Beside two of a robot's moving joints the wiring has to be tied down so that only the free length flexes, which takes 300 of these supports a year, all alike. Each stands on a machined seat with two M4 threads 16 mm apart; the bundle, 11 mm thick in one place and 5 mm in the other, runs parallel to the line through the threads, 14 mm above the seat, with its near side 14 mm from that line. In the tighter place a cover lies 19.5 mm above the seat, and a fitter may tug the bundle with about 50 N.

A bundle that rests on a single point can swivel and chafe, so the support ends in a T. Its head is 26 mm wide and 7 mm high, and the bundle lies along it, with a tie round one of the 7 mm arms. The tongue below is only 12 mm wide, which leaves room to pass the tie under the arm.

It is one strip of 2.5 mm S355, laser-cut and bent once with an inside radius equal to its thickness. At 18 mm tall it stays 1.5 mm under the cover. The foot is 20 mm long with two 4.5 mm holes, and is as narrow as the tongue near the bend, so the wide part stays flat.

The bundle flexes where it leaves the head and the tie is pulled tight round the arm, so edges as sharp as the laser leaves them would chafe both. The strip's outline is therefore rounded to 0.5 mm on both sides, while it is still flat. Only head and tongue need this, but going all the way round is simpler than stopping at the foot. The inner corners beside the tongue have a 0.5 mm radius too, so that the rounding runs through them without a break.

A 50 N tug straight off the tongue bends it by about 50 x 12 = 600 N mm, or 49 MPa on the 12.3 mm³ that its rounded edges leave. Stiffness in the hand, not strength, sets the thickness.

CAD program (CadQuery, mm):

```python
"""Short tie bracket."""

import cadquery as cq

CLEAR = {3: 3.4, 4: 4.5, 5: 5.5, 6: 6.6, 8: 9, 10: 11, 12: 13.5}

TIE_T = 2.5
TIE_FOOT = 20
TIE_W = 26
TONGUE_W = 12
TIE_SHORT = 18
TIE_HOLES = ((-14, -8), (-14, 8))  # from the back of the tongue
TIE_NECK = 7  # the foot is as narrow as the tongue up to this far from the tongue's back; the bend takes the first 5
TIE_HEAD = 7  # from the tongue's tip
TIE_ROUND = 0.5  # on the cut edges, which would chafe the bundle and its tie

side = (
    cq.Workplane("XZ")
    .moveTo(-TIE_FOOT, 0)
    .lineTo(-2 * TIE_T, 0)
    .tangentArcPoint((0, 2 * TIE_T), relative=False)
    .lineTo(0, TIE_SHORT)
    .lineTo(-TIE_T, TIE_SHORT)
    .lineTo(-TIE_T, 2 * TIE_T)
    .tangentArcPoint((-2 * TIE_T, TIE_T), relative=False)
    .lineTo(-TIE_FOOT, TIE_T)
    .close()
    .extrude(TONGUE_W / 2, both=True)
)
foot = (
    cq.Workplane("XY", origin=(-TIE_FOOT, 0, 0))
    .box(TIE_FOOT - TIE_NECK, TIE_W, TIE_T, centered=(False, True, False))
    .edges("|Z")
    .fillet(3)
)
holes = cq.Workplane("XY").pushPoints(TIE_HOLES).circle(CLEAR[4] / 2).extrude(TIE_T)
head = (
    cq.Workplane("XY", origin=(-TIE_T, 0, TIE_SHORT - TIE_HEAD))
    .box(TIE_T, TIE_W, TIE_HEAD, centered=(False, True, False))
    .edges("|X")
    .fillet(1)
)
bracket = side.union(foot).cut(holes).union(head)

# the corners beside the tongue, under the head and at the foot
bracket = (
    bracket.edges("|X or |Z")
    .filter(lambda edge: abs(abs(edge.Center().y) - TONGUE_W / 2) < 0.1 and abs(edge.Length() - TIE_T) < 0.1)
    .fillet(TIE_ROUND)
)
# from the head's top edges it runs on round the whole smooth outline
bracket = bracket.edges("|Y and >Z").fillet(TIE_ROUND)

result = bracket
```
